A small servo needs a cover that closes its case from below and keeps the circuit board in place. Heights are from the servo's base, x and y from its middle.

- The case above ends at z 5 mm, 39.6 × 19.6 mm outside and 37.9 × 17.9 mm inside, with a rounded pillar of 2.05 mm radius at each screw.
- Four 2 mm screws enter from below at (±17.6, ±7.6). Their heads are 3.5 mm across and 1.3 mm high, bear at z 1.6 mm and must not stand out.
- A 17 mm motor at x -10 comes down to z 4.4 mm, its terminals to z 2.4 mm.
- The board's underside is at z 9.5 mm. It must be pressed up at x 2 and 14.6, outside y ±7.7.
- A lead grommet passes the +x wall in a 5.6 × 3 mm window centred at z 5 mm; its inner flange is 7.2 × 4.6 × 0.8 mm.
- 60,000 a year.

A shallow tray can do all of this in one shot, so it is injection moulded in PA6-GF30 with a 1.2 mm floor. The four corners are sunk 1.6 mm, which keeps the 1.3 mm heads 0.3 mm inside the base. The room inside steps round these corners to keep material under the heads.

Lips 0.85 mm thick and 1 mm high enter the case along its long sides. Beside the motor they are left off, because a 17 mm can in a 17.9 mm room leaves no space for them. The rim is also relieved there down to z 3.9 mm, 0.5 mm below the can.

Four slim posts rise to z 9.2 mm, under the board. They taper by 0.5° to 0.85 mm wide at the tip, so they leave the tool. Each tip carries a pointed ridge 0.6 mm high, up to z 9.8 mm, which presses the board up. Plain posts that end level with the board's underside would touch it but not press: a 1 mm board may be 0.1 mm thin, and would then lie loose by that much. One that is 0.1 mm thick over size would meet the solid tips 0.1 mm before the seam closes. The board's top bears on the case at z 10.5 mm, so its underside lies between z 9.4 and 9.6 mm, and the ridge is crushed by 0.2 to 0.4 mm as the screws are tightened. With the posts and the case's ledges each 0.05 mm out, that becomes 0.1 to 0.5 mm, so the board is still pressed and still clears the solid tips. The ridges are only 0.5 mm long, so that they crush easily.

Half of the grommet's window is cut in the end wall, with a pocket behind it for the flange. The base edges are bevelled 1 × 1.5 mm, and the rim has two shallow slits.

The part in build123d (millimetres):

```python
"""Bottom cover. A shallow tray with bevelled edges and four sunk corners."""

import math
from collections import namedtuple
from build123d import *

LENGTH = 40
WIDTH = 20
CORNER_R = 1.3
COVER_SEAM, GEAR_SEAM = 5, 25.5
SLIT_X, SLIT_L, SLIT_H, SLIT_DEEP = -6.6, 7.6, 0.25, 0.4  # the lower seam is wider here, on both sides
DRAFT = 0.5
RIB = 0.85  # thickness of the lips and posts
FIT = 0.1
ROOM_R = 0.35  # inside corners
OUTPUT_X = 10
FIRST_SHIFT, SHIFT, PRESSURE_ANGLE, BACKLASH = 0.3, 0.4, 20, 0.015  # gear data, which here only places the motor's axis
WHEEL_BACKLASH = 0.045
Teeth = namedtuple("Teeth", "module count shift angle width backlash", defaults=[BACKLASH])
MOTOR_PINION = Teeth(0.3, 10, FIRST_SHIFT, PRESSURE_ANGLE, 2)
FIRST_WHEEL = Teeth(0.3, 50, -FIRST_SHIFT, PRESSURE_ANGLE, 1, WHEEL_BACKLASH)
THIRD_PINION = Teeth(0.5, 11, SHIFT, PRESSURE_ANGLE, 4.1)
OUTPUT_WHEEL = Teeth(0.5, 33, -SHIFT, PRESSURE_ANGLE, 3.7)
CENTRE_X = OUTPUT_X - OUTPUT_WHEEL.module * (OUTPUT_WHEEL.count + THIRD_PINION.count) / 2
MOTOR_X = CENTRE_X - FIRST_WHEEL.module * (FIRST_WHEEL.count + MOTOR_PINION.count) / 2
TOP_WALL = 1
INNER_DRAFT = 1
SCREW_X, SCREW_Y = 17.6, 7.6
SCREW_HOLE = 2.2
MIDDLE_WALL = 0.85
PILLAR_R = 2.05
LEDGE_XS, LEDGE_Y = (2, 14.6), 7.7
BASE_BEVEL, BASE_BEVEL_H, RECESS_H, RECESS_R = 1, 1.5, 1.6, 2.3
FLOOR, COVER_LIP_H = 1.2, 1
MOTOR_RELIEF_Z = 3.9
MOTOR_D = 17
BOARD_Z = 9.5
CRUSH, RIDGE_L, RIDGE_W = 0.3, 0.5, 0.4  # the posts end this far below the board, and their ridges would reach as far into it
GROMMET_W, GROMMET_H, GROMMET_R = 5.6, 3, 0.8
GROMMET_FLANGE = 0.8


def lean(height, angle=DRAFT):
    return height * math.tan(math.radians(angle))


def level(z):
    return Plane.XY.offset(z)


WAIST = lean(GEAR_SEAM - COVER_SEAM)  # the case above narrows by this, a side, toward the cover
ROOM_X, ROOM_Y = LENGTH / 2 - WAIST - MIDDLE_WALL, WIDTH / 2 - WAIST - MIDDLE_WALL
CORNERS = [(sx * SCREW_X, sy * SCREW_Y) for sx in (-1, 1) for sy in (-1, 1)]
UP = (Align.CENTER, Align.CENTER, Align.MIN)


def extrude_drafted(amount, angle=DRAFT, mode=Mode.ADD):
    """Extrudes the pending level sketch up or down, with its sides leaning in by angle."""
    prisms = []
    for prism in extrude(amount=amount, mode=Mode.PRIVATE).solids():
        foot = prism.faces().sort_by(Axis.Z)[0 if amount > 0 else -1]
        sides = prism.faces().filter_by(lambda face: abs(face.normal_at().Z) < 0.5)
        prisms.append(prism.draft(sides, Plane(foot.center(), z_dir=(0, 0, amount)), angle))
    add(prisms, mode=mode)


def corner_blocks(radius):
    """Four blocks, each rounded about its case screw and running out past the corner."""
    side = 2 * radius + 4
    with BuildSketch() as blocks:
        with Locations([(x + math.copysign(2, x), y + math.copysign(2, y)) for x, y in CORNERS]):
            RectangleRounded(side, side, radius)
    return blocks.sketch


def room_plan(half_x, half_y, pillar_r):
    """The room between four walls and four screw pillars."""
    with BuildSketch() as plan:
        Rectangle(2 * half_x, 2 * half_y)
        add(corner_blocks(pillar_r), mode=Mode.SUBTRACT)
        fillet([v for v in plan.vertices() if abs(v.X) > half_x - 0.01 or abs(v.Y) > half_y - 0.01], ROOM_R)
    return plan.sketch


def grommet_notch():
    """The window that the case above and the cover leave between them in the +x wall."""
    with BuildSketch(Plane.YZ.offset(LENGTH / 2)) as window:
        with Locations((0, COVER_SEAM)):
            RectangleRounded(GROMMET_W, GROMMET_H, GROMMET_R)
    return window.sketch


def seam_slits():
    """The plan of the two shallow notches in the cover's rim."""
    with BuildSketch(level(COVER_SEAM)) as slits:
        with Locations([(SLIT_X, side * (WIDTH / 2 - WAIST)) for side in (-1, 1)]):
            Rectangle(SLIT_L, 2 * SLIT_DEEP)
    return slits.sketch


inner_x, inner_y = ROOM_X - FIT - RIB, ROOM_Y - FIT - RIB
with BuildPart() as cover:
    with BuildSketch(level(COVER_SEAM)):
        RectangleRounded(LENGTH - 2 * WAIST, WIDTH - 2 * WAIST, CORNER_R - WAIST)
    extrude_drafted(-COVER_SEAM)
    chamfer(cover.edges().group_by(Axis.Z)[0], BASE_BEVEL, BASE_BEVEL_H, reference=cover.faces().sort_by(Axis.Z)[0])
    with BuildSketch():
        add(corner_blocks(RECESS_R))
    extrude_drafted(RECESS_H, INNER_DRAFT, mode=Mode.SUBTRACT)
    extrude(seam_slits(), amount=-SLIT_H, mode=Mode.SUBTRACT)
    # Inside: the room steps over the sunk corners
    with BuildSketch(level(COVER_SEAM)):
        add(room_plan(inner_x, inner_y, PILLAR_R))
    extrude_drafted(RECESS_H + FLOOR - COVER_SEAM, INNER_DRAFT, mode=Mode.SUBTRACT)
    step = lean(COVER_SEAM - RECESS_H - FLOOR, INNER_DRAFT)
    with BuildSketch(level(RECESS_H + FLOOR)):
        add(room_plan(inner_x - step, inner_y - step, RECESS_R + TOP_WALL))
    extrude_drafted(-RECESS_H, INNER_DRAFT, mode=Mode.SUBTRACT)
    # Lips that enter the case above, left off beside the motor
    with BuildSketch(level(COVER_SEAM)):
        with GridLocations(0, 2 * inner_y + RIB, 1, 2):
            SlotOverall(2 * (SCREW_X - PILLAR_R - FIT), RIB)
        with Locations((MOTOR_X, 0)):
            Rectangle(MOTOR_D / 2 - 1, WIDTH, mode=Mode.SUBTRACT)
    extrude_drafted(COVER_LIP_H, INNER_DRAFT)
    with Locations((MOTOR_X, 0, MOTOR_RELIEF_Z)):
        Cylinder(MOTOR_D / 2 + 0.2, COVER_SEAM - MOTOR_RELIEF_Z, align=UP, mode=Mode.SUBTRACT)
    # Posts under the board, opposite the ledges in the case above
    post_y, post_top = (LEDGE_Y + ROOM_Y - 2 * FIT) / 2, BOARD_Z - CRUSH
    grow = lean(post_top - FLOOR)
    with BuildSketch(level(FLOOR)):
        with Locations([(x, side * post_y) for x in LEDGE_XS for side in (-1, 1)]):
            Rectangle(RIB + 2 * grow, ROOM_Y - 2 * FIT - LEDGE_Y)
    extrude_drafted(post_top - FLOOR)
    # Pointed ridges on the posts, crushed as they press the board up
    for x in LEDGE_XS:
        with BuildSketch(Plane.YZ.offset(x - RIDGE_L / 2)):
            with Locations([(side * post_y, post_top) for side in (-1, 1)]):
                Polygon((-RIDGE_W / 2, 0), (RIDGE_W / 2, 0), (0, 2 * CRUSH), align=None)
        extrude(amount=RIDGE_L)
    # Notch for the grommet with room for its flange, and the screw holes
    extrude(grommet_notch(), amount=-2, mode=Mode.SUBTRACT)
    with Locations((ROOM_X, 0, COVER_SEAM)):
        Box(2 * MIDDLE_WALL, GROMMET_W + 2 * GROMMET_FLANGE + 0.2, GROMMET_H / 2 + GROMMET_FLANGE + 0.1, align=(Align.MAX, Align.CENTER, Align.MAX), mode=Mode.SUBTRACT)
    with Locations([(x, y, COVER_SEAM) for x, y in CORNERS]):
        Hole(SCREW_HOLE / 2)

result = cover.part
```
